A robot claw has two geared fingers. The left one is driven and turns the right one. Each finger is a rubber core between two hard plates; this is the right finger's plate.

Datum: pivot centre, u toward the tip with the claw closed, v outward; mm.

- Axle: 4.9 across.
- Left finger's pivot: v −25. Its gear has module 2.5, ten teeth to the circle and a 25° pressure angle. Closed, one tooth stands 9° tipward of the line between pivots.
- Opening: 0 to 40° for each finger.
- Tooth force: 31 N, shared by both plates.
- Core: grips on v −12.5 from u 49 to 60, and its rounded tip ends at u 61.5. Only rubber may touch the object.
- M2.5 screws at (25.5, 1.8) and (48.5, −5.2).
- Root spacer and discs, joined to the plate's faces round the pivot: ABS.
- Thickness available: 4. Needed: 1000 a year.

The tooth load settles the material: 31 / (8 x 2.5 x 0.2) is about 8 MPa over two 4 mm plates, which ABS bears easily. ABS also cements to the root's ABS discs. Sheet 4 mm thick is routed with a 2 mm cutter, teeth included, so no gear cutting or mould is needed. It must not be laser-cut: ABS melts and burns under the beam and gives off hydrogen cyanide. The gaps between the teeth are 2.5 wide at the root, so the cutter passes, and the 1 mm radius that it leaves in their corners clears the left finger's teeth. The holes are then drilled and reamed in a jig.

The gear matches its neighbour, turned by half a pitch so that the teeth interleave, with 0.25 mm of backlash. Seven of the ten teeth are cut; the blade takes the place of the other three.

The blade's grip edge lies at v −10, which is 2.5 behind the rubber, and its tip ends at u 60, 1.5 behind it. The object therefore meets rubber first. Tip corners are rounded to 1.5.

The axle hole is 5.0 for a running fit, and the two screw holes are 2.9.

The part in CadQuery (millimetres):

```python
"""Right finger plate. Its teeth stand half a pitch from the left finger's; both plates of a finger mesh and share the load."""

import math
import cadquery as cq

M2_5_CLEAR = 2.9
MODULE, TEETH, PRESSURE_ANGLE, BACKLASH = 2.5, 10, 25, 0.25
PIVOT_Y = MODULE * TEETH / 2
ROOT_R, TIP_R = PIVOT_Y - 1.25 * MODULE, PIVOT_Y + MODULE
LEFT_FIRST_TOOTH, SECTOR_TEETH = 63, 7
RIGHT_FIRST_TOOTH = LEFT_FIRST_TOOTH + 180 / TEETH
PLATE_T = 4
BLADE_BACK = [(6.5, 6.3), (27, 8.8), (50, 0), (60, -6.5), (60, -10), (49, -10)]
BLADE_HOLLOW = [(27, -4), (7.5, -4.5)]
TIP_ROUND = 1.5
FINGER_SCREWS = [(25.5, 1.8), (48.5, -5.2)]
AXLE_HOLE = 5


def polar(radius, angle):
    return radius * math.cos(math.radians(angle)), radius * math.sin(math.radians(angle))


def make_tooth():
    """One involute tooth on the x axis; each flank is an arc through three points of the involute."""
    base = PIVOT_Y * math.cos(math.radians(PRESSURE_ANGLE))

    def involute(radius):
        roll = math.acos(base / radius)
        return math.tan(roll) - roll

    def half(radius):
        return math.degrees((math.pi * MODULE - BACKLASH) / (4 * PIVOT_Y) + involute(PIVOT_Y) - involute(radius))

    radii = (base, (PIVOT_Y + TIP_R) / 2 - MODULE / 4, TIP_R)
    lower = [polar(r, -half(r)) for r in radii]
    upper = [polar(r, half(r)) for r in radii]
    return (
        cq.Workplane("XY")
        .lineTo(*lower[0])
        .threePointArc(lower[1], lower[2])
        .lineTo(*upper[2])
        .threePointArc(upper[1], upper[0])
        .close()
        .extrude(PLATE_T)
    )


def make_blade(back, hollow):
    """A finger's outline: straight back, tip and grip, and a hollow arc from the grip to the root."""
    return (
        cq.Workplane("XY")
        .polyline([hollow[-1], *back])
        .threePointArc(*hollow)
        .close()
        .extrude(PLATE_T)
        .edges("|Z")
        .edges(">X")
        .fillet(TIP_ROUND)
    )


def make_finger(first_tooth):
    finger = cq.Workplane("XY").circle(ROOT_R).extrude(PLATE_T)
    tooth = make_tooth()
    for k in range(SECTOR_TEETH):
        finger = finger.union(tooth.rotate((0, 0, 0), (0, 0, 1), first_tooth + k * 360 / TEETH))
    return finger.union(make_blade(BLADE_BACK, BLADE_HOLLOW))


plate = (
    make_finger(RIGHT_FIRST_TOOTH)
    .pushPoints([(0, 0)])
    .circle(AXLE_HOLE / 2)
    .cutThruAll()
    .pushPoints(FINGER_SCREWS)
    .circle(M2_5_CLEAR / 2)
    .cutThruAll()
)

result = plate
```
